The frame of a two-pole 12 V motor joins two end shields whose shoulders are 78 mm apart, and returns 1.3 mWb of magnet flux. Measured from its rear end, it takes a 72.9 mm spigot 3 mm long at each end, a 2 mm pin that stands 3 mm into the rear end at 45° and 36.5 mm from the axis, and two glued magnets from 8 to 74 mm, 33.95 mm in outer radius and 140° wide, centred on 0° and 180°; two 3 mm cross pins at 41 mm lie against the magnets' edges at 250° and 290°. The torque on the magnets reaches 1.2 N m either way, the armature runs 0.6 mm inside them, the air is dry and warm, and 10,000 are needed a year.

The tube is both structure and magnetic circuit, so it is mild steel, sawn from drawn tube and bored.

- **Wall:** 78 mm outside and a 68 mm seat leave 5 mm. Half the flux, 0.65 mWb, crosses about 376 mm² of wall along the length, which gives 1.7 T. A 4 mm wall would pass 2 T.
- **Ends:** both are bored to 73 mm, 3.5 mm deep, so the 3 mm spigots never bottom and the shields seat on the end faces.
- **Magnet seat:** it is bored, because the 0.6 mm air gap depends on it. It stops at 8 mm on a ledge of 66.5 mm bore, on which the magnets stand while the glue sets.
- **Timing:** a notch 2.5 mm wide at the rear end takes the 2 mm pin.
- **Cross pins:** two 3 mm holes go through the wall, each beside a magnet's edge, in the gap between the magnets.

The model, in CadQuery:

```python
"""Field tube."""

import math
import cadquery as cq

SIDES = (-1, 1)
LEAD_IN = 0.5
BARREL_D, TUBE_WALL = 78, 5
REAR_H = 32
TUBE_L = 78
REGISTER_D = 73
REGISTER_L = 3
PIN_ANGLE = 45
PIN_NOTCH_D = 2.5
MAGNET_SEAT = BARREL_D / 2 - TUBE_WALL
MAGNET_LEDGE_D = 66.5
MAGNET_Z = 40
MAGNET_ARC = 140
STOP_PIN_D = 3
STOP_PIN_L = 8
LABEL_Z = 73


def polar(radius, angle):
    return radius * math.cos(math.radians(angle)), radius * math.sin(math.radians(angle))


def radial(radius, angle, z):
    """A plane on the barrel that looks outward; its y is up."""
    return cq.Plane(origin=(*polar(radius, angle), z), xDir=(*polar(1, angle + 90), 0), normal=(*polar(1, angle), 0))


PIN_AT = polar(REGISTER_D / 2, PIN_ANGLE)
TUBE_EDGE, TUBE_STEP, LEDGE_Z = 0.3, REGISTER_L + 0.5, MAGNET_Z - REAR_H
TUBE_SKIN = [
    (BARREL_D / 2 - TUBE_EDGE, 0),
    (BARREL_D / 2, TUBE_EDGE),
    (BARREL_D / 2, TUBE_L - TUBE_EDGE),
    (BARREL_D / 2 - TUBE_EDGE, TUBE_L),
]
TUBE_END = [(REGISTER_D / 2 + TUBE_EDGE, 0), (REGISTER_D / 2, TUBE_EDGE), (REGISTER_D / 2, TUBE_STEP)]
TUBE_REAR = [*TUBE_END, (MAGNET_LEDGE_D / 2, TUBE_STEP), (MAGNET_LEDGE_D / 2, LEDGE_Z)]
TUBE_FRONT = [
    *[(r, TUBE_L - z) for r, z in (*TUBE_END, (MAGNET_SEAT + LEAD_IN, TUBE_STEP), (MAGNET_SEAT, TUBE_STEP + LEAD_IN))],
    (MAGNET_SEAT, LEDGE_Z),
]

tube = (
    cq.Workplane("XZ")
    .polyline([*TUBE_SKIN, *TUBE_FRONT, *TUBE_REAR[::-1]])
    .close()
    .revolve(360, (0, 0, 0), (0, 1, 0))
)
tube = tube.cut(cq.Workplane("XY").center(*PIN_AT).circle(PIN_NOTCH_D / 2).extrude(TUBE_STEP))

for s in SIDES:
    # at the tube's skin, looking outward
    skin = radial(BARREL_D / 2, s * (90 - MAGNET_ARC / 2) - 90, LABEL_Z - REAR_H)
    stop_pin = cq.Workplane(skin).center(-s * STOP_PIN_D / 2, 0).circle(STOP_PIN_D / 2).extrude(-STOP_PIN_L)
    tube = tube.cut(stop_pin)

result = tube
```
